- Job: keep a drone's folded arm in its stowage cradle during transport, and let go when the arm is pulled by hand.
- Seat: an eye in a 9 mm thick plastic clip. It has an 18 mm recess from each face, with a 2 mm rib left between them at mid-thickness; the hole in the rib is 14.6 mm.
- Arm: a 30 mm carbon tube. On its way in, its axis passes 19.5 to 21.5 mm from the eye's axis. The eye is open toward the tube.
- The tube must not be scratched.
- It must go in, and be replaced, without tools or glue.
- Outdoors, 0 to 45 °C, with spray chemicals and rinsing.
- 16,000 a year.

The tube has to squeeze past something that gives way and springs back. A solid EPDM roller does this in one piece, stands up to weather and water, and doesn't mark carbon.

At 18 mm diameter it fills the recesses. It reaches 9 mm from its axis, while the tube's surface passes at 4.5 to 6.5 mm, so the rubber is squeezed by 2.5 to 4.5 mm as the arm goes in or out.

A groove 2 mm wide and 15 mm across takes the clip's rib. It is 0.4 mm larger than the hole, so the roller sits tight. To fit it, one end is squashed through the hole by thumb. The roller is 9 mm long, flush with the clip, and its outer edges are rounded by 1 mm.

The model, in build123d:

```python
"""Clip catch. A rubber roller, kept in its seat by the rib that its groove takes."""

from build123d import *

SIDES = (-1, 1)
CLIP_THICK = 9
CATCH_D = 18
CATCH_NECK = 15
CATCH_RIB = 2


def outline(corners, plane=Plane.XY):
    """A polygon on a plane; a third number rounds that corner."""
    with BuildSketch() as flat:
        turn = sum(a[0] * b[1] - b[0] * a[1] for a, b in zip(corners, [*corners[1:], corners[0]]))
        Polygon(*[c[:2] for c in (corners if turn > 0 else corners[::-1])], align=None)
        for x, y, radius in (c for c in corners if len(c) == 3):
            fillet(flat.vertices().sort_by_distance((x, y, 0))[0], radius)
    return plane * flat.sketch


def half_section(*corners):
    """Radius and height of a round piece, to revolve about z."""
    return outline(corners, Plane.XZ)


side = [(0, CLIP_THICK / 2), (CATCH_D / 2, CLIP_THICK / 2, 1), (CATCH_D / 2, CATCH_RIB / 2), (CATCH_NECK / 2, CATCH_RIB / 2)]
with BuildPart() as part:
    revolve(half_section(*[(r, s * z, *rounded) for s in SIDES for r, z, *rounded in side[::s]]), Axis.Z)

result = part.part
```
